An upright plate carries the vertical slide of a cutting machine's carriage. Heights are from the front guide rail's centre, widths from the middle. Behind it are two guide blocks at ±60, height 0 (M5, 32 high x 36 wide), a saddle plate with M8 threads at ±20 and ±52, height 170, and ribs with M5 at ±58, height 204. In front, two 20 mm wide rail carriers stand at ±48, with M4 screws every 60 from -54 to 246; they must be parallel. Two ball-screw bearings take M6 at ±23, heights -34 and 230.5, and a motor mount sits on top at 294 with M6 at ±39. An M12 x 1 sensor with one lock nut screws through the plate at (-18, 196), seen from the front, and an oil distributor at the back takes M4 at ±30, height 259. From height 181 up, covers leave only ±66. The screw pushes with up to 2150 N; 120 a year.

It must be stiff, light and full of threads, so I choose 20 mm 6061 plate, laser cut and then milled. Up to height 160 it is 200 mm wide, to reach over both guide blocks. Above that a neck 132 mm wide passes between the covers and carries the motor mount on its top edge.

Parallel rails are the main demand. Two grooves, 1 mm deep and 22 mm wide, are milled in the front over the full height, in one set-up with the edges. Each 20 mm carrier is pushed outward against its groove's outer wall, which leaves 2 mm of play on the other side. No one has to align them with a gauge.

The screw's push reaches the plate through the upper bearing. Two M6 at about 9 kN of clamp and 0.15 friction hold 2.7 kN, above the 2150 N needed. Screws toward the guide blocks, saddle and ribs are counterbored, so nothing stands proud behind the slide. But the M8 heads at ±52 and the M5 heads at ±58 lie under the carriers, and one that stood proud would tilt a rail. With 11 and 14 mm of plate under them they would end level with the grooves' floor, with no margin; I leave 10.5 and 13.5 mm, so they end 0.5 mm below it. The M8 counterbores at ±20 get the same depth as those at ±52.

CAD program (build123d, mm):

```python
"""Carriage plate.

z is from the floor, and the front guide rail's centre lies at z = 1044. x runs forward, with the plate from 110 to 130;
y runs from the middle to the right, seen from the front.
"""

import math
from typing import NamedTuple
from build123d import *

PLATE = 20


class Guide(NamedTuple):
    """A profile rail and its square block, to ISO 12090 sizes."""
    rail_w: float
    rail_h: float
    screw: int
    seat: float
    block_w: float
    block_l: float
    height: float
    gap: float
    across: float
    along: float
    tapped: float


X_GUIDE = Guide(20, 17.5, 5, 9, 44, 78, 30, 4.6, 32, 36, 6)
Z_GUIDE = Guide(15, 15, 4, 9.5, 34, 61, 28, 4.3, 26, 26, 5)
RAIL_PITCH = 60
BEAM_W = 160
SKIM = 1
TOP_RAIL_X = 58
TOP_RAIL_Z = 1174
FRONT_RAIL_Z = 1044
SENSOR_D = 12
X_BLOCK_Y, CARRIAGE_HALF, NECK = 60, 100, 66
BACK_X = BEAM_W / 2 + X_GUIDE.height
FACE_X, DECK_Z = BACK_X + PLATE, TOP_RAIL_Z + X_GUIDE.height
CARRIAGE_Z = (975, 1338)
SADDLE_TOP = DECK_Z + PLATE
RIB_Y = (50, NECK)
RISER_W = 20
RISER_H = 20
Z_RAIL_Y = 48
Z_RAIL_Z = 1140
SLIDE_BACK = FACE_X + RISER_H + Z_GUIDE.height
SLIDE_FACE = SLIDE_BACK + 15
FIXED_Z = (1262, 1287)
FLOATING_Z = (1000, 1020)
MOUNT_T = 12
Z_SENSOR_Z = 1240
MAST_T = 10
Z_SENSOR_Y = -18
X, Y, Z = Vector(1, 0, 0), Vector(0, 1, 0), Vector(0, 0, 1)
SIDES, CUT = (1, -1), Mode.SUBTRACT
PITCH = {3: 0.5, 4: 0.7, 5: 0.8, 6: 1, 8: 1.25, 10: 1.5, 12: 1.75, 24: 3}
CLEARANCE = {3: 3.4, 4: 4.5, 5: 5.5, 6: 6.6, 8: 9, 10: 11, 12: 13.5}
COUNTERBORE = {4: 7.5, 5: 9.5, 6: 11, 8: 14.5}
CLINCH = {4: (5.4, 7.9), 5: (6.4, 8.7)}  # self-clinching nuts: shank and body


def about(size, middle=0):
    return middle - size / 2, middle + size / 2


def mid(span):
    return sum(span) / 2


def row(count, pitch, middle=0):
    return [middle + (k - (count - 1) / 2) * pitch for k in range(count)]


def square(pitch_a, pitch_b=None):
    return [(a, b) for a in about(pitch_a) for b in about(pitch_b or pitch_a)]


def block(x, y, z, mode=Mode.ADD):
    """A box between two values on each axis."""
    with Locations((mid(x), mid(y), mid(z))):
        Box(abs(x[1] - x[0]), abs(y[1] - y[0]), abs(z[1] - z[0]), mode=mode)


def rod(starts, way, d, length, mode=Mode.ADD):
    """Round bosses or holes from each start along way."""
    add([Solid.make_cylinder(d / 2, length, Plane(start, z_dir=way)) for start in starts], mode=mode)


def pull(axis, span, sketch, mode=Mode.ADD):
    """Extrudes a sketch along x (drawn in y, z), y (drawn in x, z) or z (drawn in x, y)."""
    low, high = sorted(span)
    plane = {"x": Plane.YZ.offset(low), "y": Plane.XZ.offset(-high), "z": Plane.XY.offset(low)}[axis]
    extrude(plane * sketch, high - low, dir=plane.z_dir, mode=mode)


def corners(points, closed):
    """Lines through points (a, b) or (a, b, radius), with those corners rounded."""
    spots, edges, stops = [Vector(p[0], p[1]) for p in points], [], []
    for k, point in enumerate(points):
        here, radius = spots[k], point[2] if len(point) > 2 else 0
        if not radius:
            stops.append((here, None, here))
            continue
        back, on = (spots[k - 1] - here).normalized(), (spots[(k + 1) % len(spots)] - here).normalized()
        half = math.radians(back.get_angle(on)) / 2
        stops.append((here + back * (radius / math.tan(half)), here + (back + on).normalized() * (radius / math.sin(half) - radius), here + on * (radius / math.tan(half))))
    for k, (start, crown, end) in enumerate(stops):
        if crown is not None:
            edges.append(Edge.make_three_point_arc(start, crown, end))
        if (closed or k < len(stops) - 1) and (stops[(k + 1) % len(stops)][0] - end).length > 1e-6:
            edges.append(Edge.make_line(end, stops[(k + 1) % len(stops)][0]))
    return edges


def outline(points):
    """A sketch face through its corners."""
    face = Face(Wire(corners(points, True)))
    return face if face.normal_at().Z > 0 else -face


class Screws(NamedTuple):
    """A pattern of screws. Each place lies on the joint face, with -z into the tapped piece; grip is what the head clamps."""
    at: list
    d: int
    length: float
    grip: float
    button: bool = False

    def on(self, *frames):
        return self._replace(at=[frame * place for frame in frames for place in self.at])

    def plus(self, *others):
        return self._replace(at=[place for pattern in (self, *others) for place in pattern.at])

    def part(self, first, last):
        return self._replace(at=self.at[first:last])

    def both(self):
        """The pattern and its mirror image on the left side."""
        flip = lambda v: Vector(v.X, -v.Y, v.Z)
        return self._replace(at=self.at + [Plane(flip(p.position), z_dir=flip(p.z_axis.direction)).location for p in self.at])

    def heads(self):
        return [place * Pos(0, 0, self.grip) for place in self.at]

    def cut(self, *steps):
        add([Solid.make_cylinder(d / 2, high - low, Plane(p * Pos(0, 0, low))) for p in self.at for d, low, high in steps], mode=CUT)

    def clear(self, thickness=None):
        """Clearance holes, counterbored where the piece is thicker than the grip."""
        self.cut((CLEARANCE[self.d], 0, self.grip), *([(COUNTERBORE[self.d], self.grip, thickness)] if thickness else []))

    def depth(self):
        return math.ceil(self.length - self.grip + 2 * PITCH[self.d])

    def tap(self, through=None):
        """Tapped holes: through a wall, or blind with the drill three pitches deeper."""
        pilot = (round(self.d - PITCH[self.d] + 0.01, 1), -self.depth() - 3 * PITCH[self.d], -self.depth())
        self.cut((self.d, -(through or self.depth()), 0), *([] if through else [pilot]))

    def seat(self, thickness):
        """Holes for self-clinching nuts, where a sheet is too thin to tap."""
        self.cut((CLINCH[self.d][0], -thickness, 0))

    def threads(self, depth=None):
        return [{"male": False, "d": self.d, "pitch": PITCH[self.d], "from": tuple(p.position), "to": tuple((p * Pos(0, 0, -(depth or self.depth()))).position)} for p in self.at]

    def name(self):
        return f"{'ISO7380' if self.button else 'ISO4762'} M{self.d}x{self.length}"


def aim(point, way):
    """A place whose -z points along way."""
    return Plane(point, z_dir=-way).location


def screws(points, way, d, length, grip, button=False):
    return Screws([aim(point, way) for point in points], d, length, grip, button)


X_RAILS = [Pos(TOP_RAIL_X, 0, TOP_RAIL_Z) * Rot(0, 0, 90), Plane((BEAM_W / 2, 0, FRONT_RAIL_Z), Y, X).location]
Z_RAILS = [Plane((FACE_X + RISER_H, side * Z_RAIL_Y, Z_RAIL_Z), Z, X).location for side in SIDES]
FACING = [Location(), Rot(0, 0, 180)]  # the two blocks of a rail turn their oil nipples to each other
X_BLOCKS = [Pos(0, side * X_BLOCK_Y, 0) * rail * turn for rail in X_RAILS for side, turn in zip(SIDES, FACING[::-1])]
METERS = [Plane((BACK_X, 0, 1303), Y, -X).location, Plane((SLIDE_FACE + MAST_T, -51, 1300), Z, X).location]  # on the carriage and on the slide


def rail_screws(guide, count, screw_l, under=0):
    return screws([(x, 0, -under) for x in row(count, RAIL_PITCH)], -Z, guide.screw, screw_l, guide.seat + under)


def block_screws(guide, screw_l, grip):
    return screws([(x, y, guide.height) for x, y in square(guide.along, guide.across)], -Z, guide.screw, screw_l, grip)


Z_RAIL_SCREWS = rail_screws(Z_GUIDE, 6, 40, RISER_H + SKIM)
X_BLOCK_SCREWS = block_screws(X_GUIDE, 18, 13)
METER_SCREWS = screws([(x, 0, 0) for x in about(60)], -Z, 4, 10, 4)
SADDLE_SCREWS = screws([(BACK_X, y, mid((DECK_Z, SADDLE_TOP))) for y in (-52, -20, 20, 52)], -X, 8, 25, 10.5)  # heads end 0.5 below the risers' grooves
RIB_END_SCREWS = screws([(BACK_X, mid(RIB_Y), 1248)], -X, 5, 20, 13.5)  # likewise
SUPPORT_SCREWS = screws([(FACE_X, y, mid(span)) for span in (FIXED_Z, FLOATING_Z) for y in about(46)], -X, 6, 35, 25)
MOUNT_SCREWS = screws([(mid((BACK_X, FACE_X)), y, CARRIAGE_Z[1]) for y in about(78)], -Z, 6, 25, MOUNT_T)
RISER_GROOVE = (Z_RAIL_Y - RISER_W / 2 - 2, Z_RAIL_Y + RISER_W / 2)  # each riser is pushed against its groove's outer wall

(low, top), wide = CARRIAGE_Z, CARRIAGE_HALF
with BuildPart() as plate:
    pull("x", (BACK_X, FACE_X), outline([(-wide, low, 6), (wide, low, 6), (wide, DECK_Z, 3), (NECK, DECK_Z, 8), (NECK, top, 6),
                                         (-NECK, top, 6), (-NECK, DECK_Z, 8), (-wide, DECK_Z, 3)]))
    for pattern in (X_BLOCK_SCREWS.on(*X_BLOCKS[2:]), SADDLE_SCREWS, RIB_END_SCREWS.both()):
        pattern.clear(PLATE)
    for side in SIDES:
        block((FACE_X - SKIM, FACE_X), [side * y for y in RISER_GROOVE], CARRIAGE_Z, CUT)
    Z_RAIL_SCREWS.on(*Z_RAILS).tap(PLATE)
    METER_SCREWS.on(METERS[0]).tap()
    SUPPORT_SCREWS.tap(PLATE)
    MOUNT_SCREWS.tap()
    rod([(BACK_X, Z_SENSOR_Y, Z_SENSOR_Z)], X, SENSOR_D, PLATE, CUT)

result = plate.part
```
